- Two of these hold a finger guard at a set distance below a conveyor's bed, where the belt runs onto its drive pulley. 40 a year.
- Above: the bed's flat underside, a flange only 12 mm wide, with an M4 thread in its middle.
- Below: the guard, a flat bar drilled for the same screw. Its upper face must lie 15 mm under the bed, since only about 3 mm then remains between guard and belt.
- The screw passes from guard to bed and clamps the stack with about 3 kN.
- Dry surroundings, some vibration.

The part is a plain spacer: 15 mm long, 10 mm outside, with a 4.5 mm hole for the M4 screw. The flange limits the diameter. At 10 mm the post stays 1 mm inside each edge of the 12 mm flange and still gives the guard a broad seat.

The ring's area is π/4 × (10² − 4.5²) = 63 mm², so 3 kN presses it with 48 MPa. Aluminium 6061-T6 carries that several times over, and the post won't settle and loosen the screw.

It is drilled and parted off from round bar in one chucking. Only the length matters, because it sets the gap between guard and belt. The outside stays as bar stock.

The model, in build123d:

```python
"""Guard post."""

from build123d import *

GUARD_DROP = 15
POST_D = 10
CLEAR = {3: 3.4, 4: 4.5, 5: 5.5, 6: 6.6, 8: 9, 10: 11}
Z = Vector(0, 0, 1)
CUT = Mode.SUBTRACT


def aim(at, towards):
    """A place at a point, with its z axis that way."""
    return Plane(origin=at, z_dir=towards).location


def rod(d, spots, towards, length, mode=Mode.ADD):
    with Locations(*[aim(s, towards) for s in spots]):
        Cylinder(d / 2, length, align=(Align.CENTER, Align.CENTER, Align.MIN), mode=mode)


def disc(d, z0, z1, mode=Mode.ADD, x=0):
    rod(d, [(x, 0, z0)], Z, z1 - z0, mode)


length = GUARD_DROP
bore = CLEAR[4]

with BuildPart() as p:
    disc(POST_D, 0, length)
    disc(bore, 0, length, CUT)

result = p.part
```
